When a pool robot's pump stops, the dirt in its filter must not fall back out through the intakes. Each of its two intakes needs a valve that the flow opens and that shuts by itself, with no spring. Sizes are in mm from the hinge axis.

- The intake's rim is a flat frame, 115 x 27 outside with a 110 x 22 opening. It lies 1.2 below the axis and starts 5 ahead of it.
- Hinge: two open cradles with 4.3 bores, 58.3 to 60.7 either side of the middle; screw bosses stand at 62.3. Once the pins are in, washers screwed on the bosses close the cradles 2.3 above the axis, from 60 outward.
- The floor round the rim is 12.2 below the axis. A wall stands 34.9 ahead.
- The filter cloth hangs 16.8 above the axis, as far as 7.5 ahead of it, where it turns up in a bend of radius 5, and must not be touched.
- Chlorinated water with grit; 20,000 a year.

With no spring, weight alone has to shut it under water, so the plastic must sink. Acetal does: 10.7 cm³ at 1.41 g/cm³ leaves 4.4 g of closing weight. Polypropylene would float and hold the intake open. Acetal also runs well in the cradles without grease.

The plate is 116 x 32.5 mm and covers the whole rim. At 2.4 mm thick, with the hinge in its middle plane, it lies flat on the rim when shut. Moulded pins, 4 mm across and 4 mm long, drop into the cradles and reach 2 mm under the washers, which keep the flow from lifting them out.

Opening too far would push it into the cloth. Two tails, 12 mm wide, reach 13.4 mm behind the hinge and meet the floor at 60 degrees. The flow lifts the pins 0.3 mm, up to the washers, which makes it 63 degrees; there the plate still clears the cloth's bend by 1 mm. The injection mould parts on the middle plane, through the pins.

The part in build123d (millimetres):

```python
"""Flap. The flow lifts it until its tails meet the base plate; it drops shut when the pump stops."""

import math
from build123d import *

BASE_Z = 23
BASE_T = 3
BASE_TOP = BASE_Z + BASE_T
INTAKE_TOP = 37
FLAP_T = 2.4
FLAP_W = 116
FLAP_REACH = 32.5
FLAP_PIN_D = 4
FLAP_PIN_L = 4
FLAP_OPEN = 60
FLAP_Z = INTAKE_TOP + FLAP_T / 2

tail = (FLAP_Z - BASE_TOP - FLAP_T / 2 * math.cos(math.radians(FLAP_OPEN))) / math.sin(math.radians(FLAP_OPEN))
with BuildPart() as flap:
    with BuildSketch():
        with Locations((0, FLAP_REACH / 2)):
            RectangleRounded(FLAP_W, FLAP_REACH, 3)
        with GridLocations(FLAP_W - 30, 0, 2, 1):
            Rectangle(12, 2 * tail)
    extrude(amount=FLAP_T / 2, both=True)
    Cylinder(FLAP_PIN_D / 2, FLAP_W + 2 * FLAP_PIN_L, rotation=(0, 90, 0))

result = flap.part
```
